- One of a pair of upright plates that join a bracket's back to its foot. The bracket holds a vibrating plate.
- Datum: the back's front face, and the foot's top face.
- The back reaches from 96 mm below to 69 mm above the foot's top. The foot runs from 101 to 259 mm out.
- Buffers press on the foot at 129 and 219 mm out: 350 N each on this web, reversing at 67 Hz.
- A steel bridge on the vibrating plate has its nearest corner 88 mm out and 38 mm down, and must not be touched.
- Spattered with concrete.
- Four per machine, 600 a year.

The web is a cantilever, so it is deep at the back and shallow at the tip: 150 mm along the back, 12 mm at the far end, 253 mm out.

The weakest place is just behind the foot, about 96 mm out, where the web works alone and the weld to the foot ends. There the buffers make 350 × 123 + 350 × 33 = 54,600 N mm. The load reverses, so the range is twice the stress. A weld end on a plate's edge lasts at a range of about 26 MPa, and 67 Hz brings ten million strokes in 42 hours. A top edge that began to fall 15 mm out would leave the web 50 mm deep there, and a 6 mm thickness would then give 22 MPa, a range of 44 MPa: it could crack. So the top edge runs level from the back to 110 mm out and only then falls to the tip, which makes the web 69 mm deep behind the foot. At 6 mm thick the range would still be 23 MPa, with little to spare, so the web is 8 mm thick. The stress is 54,600 / (8 × 69² / 6) = 8.6 MPa, a range of about 17 MPa.

The lower edge runs from the foot to the back in a 130 mm arc. The depth grows along it about as the load asks, so the stress stays under 9 MPa all the way to the back, and the edge stays clear of the bridge's corner, so the rubber can move. S235 cut by laser costs the same for this outline as for a plain triangle, and it welds along two straight edges.

The model, in FreeCAD:

```python
"""Hanger web, drawn where it stands on the machine: the back's front face is x = -836, the foot's top is y = 221, out is -x and up is +y."""

import math

import FreeCAD as App
import Part
from FreeCAD import Vector

PLATE = 8  # the web's thickness
HEAD_FRONT = -788
RAIL_X = -1010
HANGER_T = 8
BUFFER_H, SHORT_BUFFER_H = 40, 30
FOOT_BUFFERS = (RAIL_X - 45, RAIL_X + 45)
BRIDGE_TOP = 183
HANGER_X, HANGER_Z = HEAD_FRONT - BUFFER_H - HANGER_T, BRIDGE_TOP + SHORT_BUFFER_H
UP = Vector(0, 0, 1)
HANGER_TIP, HANGER_HEEL = FOOT_BUFFERS[0] - 40, FOOT_BUFFERS[1] + 28

seat = HANGER_Z + HANGER_T

# the top edge runs level until it is past the end of the foot's weld
points = [
    Vector(HANGER_X - 8, 140, 0),
    Vector(HANGER_X, 140, 0),
    Vector(HANGER_X, 290, 0),
    Vector(HANGER_X - 110, 290, 0),
    Vector(HANGER_TIP + 6, seat + 12, 0),
    Vector(HANGER_TIP + 6, seat, 0),
    Vector(HANGER_HEEL + 5, seat, 0),
]
edges = Part.makePolygon(points).Edges

# the inner edge is an arc that bulges into the web
radius = 130
start, end = points[-1], points[0]
chord = end - start
sagitta = radius - math.sqrt(radius**2 - (chord.Length / 2) ** 2)
middle = (start + end) * 0.5 + UP.cross(chord).normalize() * sagitta
edges.append(Part.Arc(start, middle, end).toShape())

web = Part.Face(Part.Wire(edges)).extrude(UP * PLATE)

result = web
Part.show(result)
```
